Two thumb levers, side by side, work the up and down valves of an air hoist's handle. They swing on this part.

Datum: the middle of the aluminium valve body, measured along the pivot's axis.
- The body is 50 mm wide and has three ears with reamed 4 mm holes: 4.25 mm thick at each outside, 8.5 mm in the middle.
- Levers centred at ±12.5 mm, each with two steel cheeks 1.9 mm thick, 15.5 mm over both, and 4.1 mm holes.
- Each lever swings 21° and loads the pivot with up to 80 N when its tip is pressed hard.
- It must go in from one side, stay in under constant use, and come out for service with hand tools.
- Sweaty hands, no regular oiling.
- 150 a year.

Strength is no problem: each cheek stands only 0.5 mm from an ear, so the pin hardly bends. Wear decides, because steel cheeks rub on it without oil. I turn it from 420 stainless, harden it to about 48 HRC and grind it to 3.95 mm, which leaves 0.05 mm in the reamed ears. It resists sweat without a coating that would rub off.

One straight pin carries both levers, so it slides in from either side. At 55 mm it stands 2.5 mm out of the body at each end. There a groove 3.2 mm in diameter and 0.7 mm wide takes a standard E-clip, which a screwdriver removes. The grooves start 0.15 mm outside the body, giving a little end play so that the clips don't bind. Both ends are chamfered 0.4 mm to find the holes.

CAD program (build123d, mm):

```python
"""Lever pin."""

from build123d import *

BODY_W = 50
PIN_D = 3.95
PIN_END = 2.5
CLIP_GROOVE = 3.2
CLIP_SLOT = 0.7
CLIP_X = BODY_W / 2 + 0.15  # with end play


def half_section(points):
    """A sketch of (radius, z) points, to revolve about z."""
    with BuildSketch(Plane.XZ) as section:
        with BuildLine():
            Polyline(points, close=True)
        make_face()
    return section.sketch


def steps(*lengths):
    """The half section of a solid stepped shaft: (diameter, from z, to z) for each step."""
    return half_section([(0, lengths[0][1]), *[(d / 2, z) for d, *ends in lengths for z in ends], (0, lengths[-1][2])])


def rim(part, z, radius):
    """The circular edges of that radius at height z."""
    return [e for e in part.edges().filter_by(GeomType.CIRCLE) if abs(e.arc_center.Z - z) < 1e-3 and abs(e.radius - radius) < 1e-3]


half, end = CLIP_X, BODY_W / 2 + PIN_END
with BuildPart() as pin:
    revolve(steps(
        (PIN_D, -end, -half - CLIP_SLOT), (CLIP_GROOVE, -half - CLIP_SLOT, -half), (PIN_D, -half, half),
        (CLIP_GROOVE, half, half + CLIP_SLOT), (PIN_D, half + CLIP_SLOT, end),
    ), Axis.Z)
    chamfer(rim(pin, -end, PIN_D / 2) + rim(pin, end, PIN_D / 2), 0.4)

result = pin.part
```
